Between the wheel arches of a greenhouse robot a gap is left beside the frame, and this part closes it from above and from outside so that leaves don't catch. Taking the machine's centre line and the middle of its length as datum, the frame's rail has its outer side at 310 mm, is 952 mm long and lies between 130 and 170 mm above the floor; the machine's outside line is at 375 mm; the arches' 2 mm end sheets stand on this part from 467 mm each way, and the wheels begin at 535 mm. It carries only its own weight and the brush of plants, gets wet with spray every day, and is needed 60 times a year.

It is a cover and no step, so 1.2 mm DC01 will do if the folds make it stiff. I make it a channel, 65 mm wide to fill the gap from rail to outside line, with two 40 mm legs pointing down. The inner leg lies flat against the rail for its welds. The outer leg closes the side and stiffens the free edge. Open below, it can't hold water.

At 1,008 mm long it runs 37 mm past the near faces of the arches' end sheets, which gives them a top to stand on, and still ends 31 mm short of the wheels.

The blank is laser-cut and takes two folds. Its straight edges are broken by 0.3 mm while it is flat, because powder coat thins on a sharp edge and rust would start there. Coating comes after welding.

The model, in FreeCAD:

```python
"""Sill, drawn upside down: its top face lies at Z 0 and its legs point up. The origin is in the middle of its length and width."""

import FreeCAD as App
import Part
from FreeCAD import Vector

TUBE = 40
BOTTOM_RAIL_W = 80
BOTTOM_RAIL_Y = 270
SKIN = 1.2
RIM_BREAK = 0.3  # on pieces too large for the tumbler: brushed as bench work, straight after the laser or saw
RELIEF_L = 20  # shorter edges are not picked, but the curves round the folds are chamfered along with their straight neighbours
FENDER_Y = 375
SILL_X = 504
SILL_W = FENDER_Y - BOTTOM_RAIL_Y - BOTTOM_RAIL_W / 2


def block(width, bottom, radius):
    """A block as long as the sill, up to the ends of its legs, with its two long bottom edges rounded."""
    box = Part.makeBox(2 * SILL_X, width, TUBE - bottom, Vector(-SILL_X, -width / 2, bottom))
    edges = [e for e in box.Edges
             if abs(e.CenterOfMass.x) < 1e-6 and abs(e.CenterOfMass.z - bottom) < 1e-6]
    return box.makeFillet(radius, edges)


def break_rim(sheet, size):
    """Chamfers the cut edges of the folded sheet, on both sides."""
    edges = [e for e in sheet.Edges
             if e.Length > RELIEF_L
             and (abs(abs(e.CenterOfMass.x) - SILL_X) < 1e-6 or abs(e.CenterOfMass.z - TUBE) < 1e-6)]
    return sheet.makeChamfer(size, edges)


sill = block(SILL_W, 0, 2 * SKIN).cut(block(SILL_W - 2 * SKIN, SKIN, SKIN))
sill = break_rim(sill, RIM_BREAK)

result = sill
Part.show(result)
```
